- Datum: motor axis on the rear face of the motor's mounting plate; y up, z aft.
- Job: shroud a pusher motor against rain and fingers, and lead cooling air and three 4.6 mm leads to its base.
- Motor: 42 mm across; its outside spins at 8,500 rpm from z = 6. The propeller's hub turns from z = 38.
- Plate: 3 mm thick, 54 mm wide, from y = +24 to −52, corner radii 14 mm above and 6 mm below.
- M3 screws through the plate at (±21.5, −22) and (±20, −43) can hold this part too.
- Air and leads arrive through a round-ended slot in the plate, 26 × 11 mm, centred at y = −27. The leads must not rub on its edges. More air arrives through four 9 mm holes in the plate, on a 32 mm circle about the motor's axis.
- Loads: airstream at 90 km/h, propeller vibration.
- 60 a year, used outdoors.

This part joins a barrel, a flange and a bent air duct, all thin. Sintered nylon makes them in one piece without tooling, which suits 60 a year.

The barrel's bore is 44.8 mm, which leaves 1.4 mm round the spinning motor; part of the air leaves through that ring. It is 34 mm long and so stops 4 mm short of the propeller's hub. Its wall is 1.4 mm, thinning to 0.9 mm at the rear edge.

The flange is 1.4 mm thick, follows the plate's outline and shares its four screws. Below the barrel, a sleeve with a 1 mm wall reaches through the plate's slot, 0.2 mm clear all round, and keeps the leads off the cut edge. Behind the plate it has straight side walls and a flat roof and is open toward the motor, so air and leads turn upward to the motor's base.

Rounded sides like the slot's would end before they meet the barrel and leave a hole about 3 mm wide on each side, where rain gets in and cooling air gets out. Behind the plate the duct's side walls are therefore straight, 1 mm thick, from x = ±11.8 to ±12.8 mm and from y = −27 up to the barrel, and the roof runs right across them.

The roof's underside is at 5.5 mm, 0.5 mm ahead of the spinning motor's front edge. Under a roof at 8 mm, 2 mm aft of that edge, a slack lead could rise against it and chafe through. The opening in the barrel's wall ends at 5.5 mm too, or a slit would stay open above the roof. The 4.6 mm leads pass below with 0.9 mm to spare; the slot brings less air than it would under a higher roof, but the plate's four holes stay open.

The part in OpenSCAD (millimetres):

```openscad
// Motor cowl.

$fn = 96;

PLAY = 0.2;
CLEAR_3 = 3.4;
POD_WALL = 1.4;
PYLON_HALF = 27;
PYLON_LOW = 171;
PYLON_TOP = 247;
PYLON_BACK = [PYLON_TOP, PYLON_LOW, PYLON_HALF, 14, PYLON_HALF, 6];
MOTOR_Z = 223;
PLATE_THICK = 3;
PLATE_SCREWS = [[21.5, -22], [20, -43]];
COWL_D = 48;
COWL_LONG = 34;
COWL_WALL = 1.2;
PLATE_WINDOW = [-27, 26, 11];
DUCT_ROOF = 5.5;  // its underside, which keeps the leads off the motor's outside; that spins from 6
SIDES = [1, -1];  // starboard, port
eps = 0.01;

y = PLATE_WINDOW[0];
long = PLATE_WINDOW[1];
wide = PLATE_WINDOW[2];

// The plate's outline, about the motor's axis.
module plate_outline() {
    back = PYLON_BACK[3];
    front = PYLON_BACK[5];
    hull()
        for (s = SIDES) {
            translate([s * (PYLON_HALF - back), PYLON_TOP - MOTOR_Z - back]) circle(back);
            translate([s * (PYLON_HALF - front), PYLON_LOW - MOTOR_Z + front]) circle(front);
        }
}

// The plate's window, drawn in by a margin.
module window(inward, z0, z1) {
    r = wide / 2 - inward;
    translate([0, y, z0])
        linear_extrude(z1 - z0)
            hull()
                for (s = SIDES)
                    translate([s * (long / 2 - inward - r), 0]) circle(r);
}

// The duct's straight sides and roof, right up to the barrel.
module duct(inward, z0, z1) {
    width = long - 2 * inward;
    translate([-width / 2, y, z0]) cube([width, -y, z1 - z0]);
}

// The room for the motor and its leads, from z0 up.
module room(z0) {
    translate([0, 0, z0])
        cylinder(d = COWL_D - 2 * COWL_WALL - 0.8, h = COWL_LONG - z0 + eps);
    duct(PLAY + 1, z0, DUCT_ROOF);
}

difference() {
    union() {
        linear_extrude(POD_WALL) plate_outline();
        rotate_extrude()
            polygon([
                [0, 0],
                [COWL_D / 2 - 0.2, 0],
                [COWL_D / 2 - 0.2, COWL_LONG - 6],
                [COWL_D / 2 - 0.7, COWL_LONG],
                [0, COWL_LONG]
            ]);
        duct(PLAY, 0, DUCT_ROOF + 1);
    }
    window(PLAY + 1, -PLATE_THICK, DUCT_ROOF);
    room(-eps);
    for (p = PLATE_SCREWS, s = SIDES)
        translate([s * p[0], p[1], -eps])
            cylinder(d = CLEAR_3, h = POD_WALL + 2 * eps);
}

// lines the plate's window and leads air and cables to the motor
difference() {
    window(PLAY, -PLATE_THICK, DUCT_ROOF + 1);
    window(PLAY + 1, -PLATE_THICK - eps, DUCT_ROOF);
    room(0);
}
```
